The front of a wheel module's frame is open between its two side plates, and we need a part that ties them there. The side plates are 8 mm thick and measure 152 mm over their outsides. Their front edges are straight, 41.2 mm long and in one plane. Measured from the corner nearest the floor, each edge has M3 threads, 8 mm deep, at 7 and 31 mm, set 3 mm in from the plate's outside.

A gear turning inside comes within 6.2 mm of that plane. Outside, nothing may stand more than 10 mm proud, or it would catch on steps. The wheel's own load passes through another part, but rubble may press on the middle of the edge nearest the floor with the wheel's full push, 380 N. Keep it light. The floors are dry and dusty.

A flat plate on the outside of the edges stays clear of the gear and needs only one milling set-up for holes, window and outline. I use 6061, 152 x 41 x 5 mm. With M3 cap heads it stands 8 mm proud.

A window of 130 x 18 mm with 4 mm corners takes out about 31 g of 84. It is set off centre, so that a bar 17 mm wide remains along the edge nearest the floor, where the rubble presses. If that bar alone takes 380 N over the 146 mm between screws, the moment is 13.9 N m and the stress 13,870 / 70.8 = 196 MPa, below the alloy's yield of about 276. The other bar is 6 mm wide.

Four 3.4 mm clearance holes match the threads. They stand 3 mm from the plate's ends, which leaves 1.3 mm of metal outside each; that is enough for a clamped joint, but not for a pull toward the end.

The part in CadQuery (millimetres):

```python
"""Nose plate. y = 0 is the edge nearest the floor, and y runs up from it along the side plates' front edges; z = 0 lies on the side plates."""

from math import hypot
import cadquery as cq

CLEAR = {3: 3.4, 4: 4.5, 5: 5.5, 8: 9, 12: 13.5}
OUTER_X = 76
PLATE_THIN = 6
EDGE_X = OUTER_X - PLATE_THIN / 2  # the line of the edge screws
NOSE_TIP = (-42, -2)  # the front edge's corner nearest the floor
NOSE_Y = -22
FLOOR_H = -38  # with NOSE_Y, the front edge's other corner; not the ground
FRAME_SCREW = 3
NOSE_THICK, NOSE_SCREWS_S = 5, (7, 31)
NOSE_LENGTH = hypot(NOSE_Y - NOSE_TIP[0], FLOOR_H - NOSE_TIP[1])
NOSE_WINDOW, NOSE_WINDOW_S = (130, 18), 26
WINDOW_RADIUS = 4


def both_sides(x, ys):
    return [(side * x, y) for side in (-1, 1) for y in ys]


NOSE_SCREWS = both_sides(EDGE_X, NOSE_SCREWS_S)

window = (
    cq.Workplane("XY", origin=(0, NOSE_WINDOW_S, -NOSE_THICK))
    .rect(*NOSE_WINDOW)
    .extrude(NOSE_THICK)
    .edges("|Z")
    .fillet(WINDOW_RADIUS)
)

plate = (
    cq.Workplane("XY", origin=(0, 0, -NOSE_THICK))
    .center(0, round(NOSE_LENGTH) / 2)
    .rect(2 * OUTER_X, round(NOSE_LENGTH))
    .extrude(NOSE_THICK)
    .cut(window)
)

screw_holes = (
    cq.Workplane("XY", origin=(0, 0, -NOSE_THICK))
    .pushPoints(NOSE_SCREWS)
    .circle(CLEAR[FRAME_SCREW] / 2)
    .extrude(NOSE_THICK)
)

result = plate.cut(screw_holes)
```
